Fixed shaft of a cart wheel with a motor inside; the wheel turns round it. Datum: tyre middle, z outward.
- Bearings: 6203 (bore 17) at z 9 to 21; 6004 (bore 20) at z -34 to -22. The second comes with a closed cover and must slide on without load on its balls.
- Stator carrier, bore Ø22, z -4 to 8, must not turn on the shaft.
- Rubber seal lip on Ø20, z -39 to -35.
- Split clamp, Ø20, z -130 to -67; its flat cap, up to z -70, lies 8.5 below the centre and must stop rotation.
- A Ø8 cable enters at the inner end; its cores come out upward to terminals at z -17 to -5.
- Loads: 440 N static at z 0, with shocks; 18 Nm peak torque.

Needed: 400 a year.

The shaft has to be a beam, a torque anchor and a cable duct at once. C45 is strong enough and can be hardened where the seal runs. It is turned from bar, and the bearing seats are ground.

A 10 mm bore takes the 8 mm cable. An 8 x 16 mm slot in the top lets the cores out, cut where the shaft is thickest, in a Ø25 collar. That collar also stops the 6004 on one side and the carrier on the other.

A flat 8.5 mm below the centre meets the clamp's cap. A torque of 18 Nm adds about 16 MPa to the clamping pressure at the flat's edge. Bending is worst where the flat starts: 440 N x 70 mm = 31 Nm, or 46 MPa, which leaves room for shocks.

The 6004's seat is 0.03 mm under size, so the closed cover slides on; adhesive then fixes the bearing. The carrier's seat is 0.04 mm over size and knurled.

The part in FreeCAD (millimetres):

```python
"""Axle. Fixed; knurled under the carrier and hardened under the seal. The motor's cable runs in its bore, and its cores come out through the slot.
A guide rod in the open end of the bore leads the stator into the magnets."""

import FreeCAD as App
import Part
from FreeCAD import Vector

TRACK_Y = 272
CLAMP_L = 60
CLAMP_Y = 172
OUTER_BEARING = (17, 40, 12, 24.4)
OUTER_BEARING_Z = 9
INNER_BEARING, INNER_BEARING_Z = (20, 42, 12, 27), -34  # 6004
NOSE = (-44, -37.5)
SHAFT_END, SHAFT_BORE, SHAFT_FLAT, COLLAR_D, SEAT_D, LEAD_SLOT = -131, 10, 8.5, 25, 22, (-21, -5, 8)
FLAT_END = CLAMP_Y + CLAMP_L / 2 - TRACK_Y
CARRIER_WEB = (-4, 8)
PRESS = 0.04
BEARING_PRESS = 0.01
SLIP = 0.03


def turned(points):
    """A solid of revolution about Z from (radius, z) corners."""
    corners = [Vector(r, 0, z) for r, z in points]
    profile = Part.Face(Part.makePolygon(corners + corners[:1]))
    return profile.revolve(Vector(0, 0, 0), Vector(0, 0, 1), 360)


def axle_outline(stock=0):
    """The 6203's seat is k5. The 6004's is f6, so that the closed cover slides on with no load on the balls; it is bonded. With stock on them, it is the axle as it leaves the lathe."""
    r, seat, end = INNER_BEARING[0] / 2, (SEAT_D + PRESS) / 2, OUTER_BEARING_Z + OUTER_BEARING[2]
    journal, tip = (INNER_BEARING[0] - SLIP) / 2 + stock, (OUTER_BEARING[0] + BEARING_PRESS) / 2 + stock
    collar = INNER_BEARING_Z + INNER_BEARING[2]
    return [(SHAFT_BORE / 2, SHAFT_END), (r - 1, SHAFT_END), (r - 0.02, SHAFT_END + 2), (r - 0.02, NOSE[0] - 1), (journal, NOSE[0]), (journal, collar), (COLLAR_D / 2, collar), (COLLAR_D / 2, CARRIER_WEB[0]),
            (seat, CARRIER_WEB[0]), (seat, OUTER_BEARING_Z - 0.5), (seat - 0.5, OUTER_BEARING_Z), (tip, OUTER_BEARING_Z), (tip, end - 0.8 - stock), (tip - 0.8 - stock, end), (SHAFT_BORE / 2, end)]


axle = turned(axle_outline())

flat = Part.makeBox(COLLAR_D, SHAFT_BORE, -SHAFT_END,
                    Vector(-COLLAR_D / 2, -SHAFT_FLAT - SHAFT_BORE, FLAT_END + SHAFT_END))
axle = axle.cut(flat)

r = LEAD_SLOT[2] / 2
low, high = LEAD_SLOT[0] + r, LEAD_SLOT[1] - r
slot = Part.Wire([
    Part.LineSegment(Vector(r, 0, low), Vector(r, 0, high)).toShape(),
    Part.Arc(Vector(r, 0, high), Vector(0, 0, LEAD_SLOT[1]), Vector(-r, 0, high)).toShape(),
    Part.LineSegment(Vector(-r, 0, high), Vector(-r, 0, low)).toShape(),
    Part.Arc(Vector(-r, 0, low), Vector(0, 0, LEAD_SLOT[0]), Vector(r, 0, low)).toShape(),
])
axle = axle.cut(Part.Face(slot).extrude(Vector(0, COLLAR_D, 0)))

result = axle
Part.show(result)
```
